Design the joint between a drone's leg and its landing skid.

- Skid: tube, 18 mm outside, running fore and aft through the joint without a break.
- Leg: tube, 20 mm outside. Its axis meets the skid's at a right angle and leans 22° from the vertical.
- The ground lies 17.5 mm below the skid's axis, because the skid rests on foam sleeves at its ends. The joint must not touch it.
- Load: 216 N upward in a 3 g landing. The skid must not swivel about the leg.
- Grass, mud and rain; nothing sharp that catches.
- The leg should come apart from the joint for repair.
- Each aircraft has two, so 400 are needed a year.

Two tubes cross here, and the skid must stay whole, so the leg stops above it. The tee is milled from 6061, with one bore for each tube.

- The barrel round the skid is 40 mm long. It swells from 22 mm at its ends to 26 mm in the middle, where the leg's load comes in. At 13 mm radius it clears the ground by 4.5 mm at rest; how far the foam gives in a 3 g landing is to be tested.
- The skid is bonded in an 18.1 mm bore.
- The leg's bore ends 11 mm above the skid's axis, which leaves about 2 mm of metal between the tubes.
- The neck is 24 mm outside and reaches 38 mm up, so it holds 27 mm of leg.
- Two M3 cross bolts, 17 mm apart, go through neck and leg. They stop the skid from swivelling and come out for repair. Their heads and nuts sit on flats 23 mm apart.
- A 5 mm blend joins neck and barrel, so no sharp corner gathers stress or grass there.
- The outer rims of the barrel's two ends and of the neck's mouth are rounded to 0.8 mm. They stand 2 mm proud of the tubes, where grass would catch on a square edge. The round stays clear of the upper bolt's flats, which end 1 mm below the neck's mouth.

The part in CadQuery (millimetres):

```python
"""Skid tee."""

import cadquery as cq

GLUE_GAP = 0.1
SKID_D = 18
LEG_D = 20
LEG_SLEEVE_D, BOLT_FLAT = 24, 11.5
TEE_L, TEE_D, TEE_H, TEE_STOP, TEE_BOLTS, TEE_BLEND = 40, (22, 26), 38, 11, (16, 33), 5
TEE_RIM = 0.8                               # rounds the outer rims, clear of the upper bolt's flats

# The skid runs along y, the leg up z
barrel = (
    cq.Workplane(cq.Plane((0, 0, 0), (0, 0, -1), (1, 0, 0)))
    .moveTo(TEE_D[0] / 2, -TEE_L / 2)
    .threePointArc((TEE_D[1] / 2, 0), (TEE_D[0] / 2, TEE_L / 2))
    .lineTo(0, TEE_L / 2)
    .lineTo(0, -TEE_L / 2)
    .close()
    .revolve(360, (0, 0), (0, 1))
)
neck = cq.Workplane("XY").cylinder(TEE_H, LEG_SLEEVE_D / 2, centered=(True, True, False))

# The blend runs round the seam where the neck leaves the barrel
part = (
    barrel.union(neck)
    .edges(cq.selectors.BoxSelector((-5, -5, 1), (5, 5, TEE_D[1] / 2)))
    .fillet(TEE_BLEND)
)

skid = cq.Workplane("XZ").circle((SKID_D + GLUE_GAP) / 2).extrude(TEE_L / 2, both=True)
leg = cq.Workplane("XY", origin=(0, 0, TEE_STOP)).circle((LEG_D + GLUE_GAP) / 2).extrude(TEE_H)
part = part.cut(skid).cut(leg)

part = (
    part.faces("<Y or >Y or >Z").edges()
    .filter(lambda e: e.radius() < TEE_D[0] / 2 - 0.5)
    .chamfer(0.3)
)
part = (
    part.faces("<Y or >Y or >Z").edges()
    .filter(lambda e: e.radius() > TEE_D[0] / 2 - 0.5)
    .fillet(TEE_RIM)
)

bolts = [(0, z) for z in TEE_BOLTS]
flats = cq.Workplane("YZ", origin=(BOLT_FLAT, 0, 0)).pushPoints(bolts).circle(4).extrude(2)
holes = cq.Workplane("YZ", origin=(BOLT_FLAT, 0, 0)).pushPoints(bolts).circle(1.55).extrude(3, both=True)
for tool in (flats, holes):
    part = part.cut(tool).cut(tool.mirror("YZ"))

result = part
```
